- Hangs under a quadcopter and holds its battery, which pupils change after every flight.
- Datum: plate centre, x fore and aft, in mm.
- Battery below, lengthwise: 107 x 35 x 24, 205 g.
- Two hook-and-loop straps, 15 wide and 1 thick, go round battery and plate at x = ±12, each pulled to 20 N.
- Posts from above: 6 in diameter, M3, at (±14, ±28).
- Posts going down to a sensor shelf: 6 in diameter, M3, at (±29, ±24.5). The shelf may carry a 150 g experiment.
- Hard landings, indoor use.
- 300 a year.

Strap tension is the steady load. Each side is pulled down by two straps, 40 N in all, at 16.8 mm from the middle. If the battery pressed back only along the centreline, the plate would see 40 x 16.8 / (77 x 2² / 6) = 13 MPa. Polycarbonate 2 mm thick bears that easily and doesn't crack in a hard landing, so the plate is routed from that sheet.

The four strap slots are centred at y = ±18, which is half the battery plus half a strap, so the straps run straight down its sides. They are 18 x 2.4 mm, for a strap of 15 x 1 mm to thread easily. At x = ±12 they lie between the lower posts, where fingers can reach the straps.

The outline follows the post holes: 77 x 64 mm with the corners cut off and rounded at R7. The tightest edge is beside the upper posts' holes, with 2.3 mm of plate.

The part in CadQuery (millimetres):

```python
"""Battery plate."""

import cadquery as cq

THIN = 2
M3_HOLE = 3.4
BATTERY_POST_AT = (14, 28)
SENSOR_POST_AT = (29, 24.5)  # Raspberry Pi pattern, 58 x 49
BATTERY_PLATE_QUARTER = [(38.5, 23), (30, 32)]
STRAP_X = 12
STRAP_W = 15
STRAP_T = 1
BATTERY = (107, 35, 24)


def corners(x, y):
    return [(x, y), (-x, y), (-x, -y), (x, -y)]


def from_quarter(points):
    """An outline that is symmetric about both axes."""
    half = points + [(-x, y) for x, y in reversed(points)]
    return half + [(-x, -y) for x, y in half]


plate = (
    cq.Workplane("XY")
    .polyline(from_quarter(BATTERY_PLATE_QUARTER))
    .close()
    .extrude(THIN)
    .edges("|Z")
    .fillet(7)
    .faces(">Z")
    .workplane(origin=(0, 0, THIN))
    .pushPoints(corners(STRAP_X, (BATTERY[1] + STRAP_T) / 2))
    .slot2D(STRAP_W + 3, 2.4)
    .cutThruAll()
    .faces(">Z")
    .workplane(origin=(0, 0, THIN))
    .pushPoints(corners(*BATTERY_POST_AT) + corners(*SENSOR_POST_AT))
    .hole(M3_HOLE)
)

result = plate
```
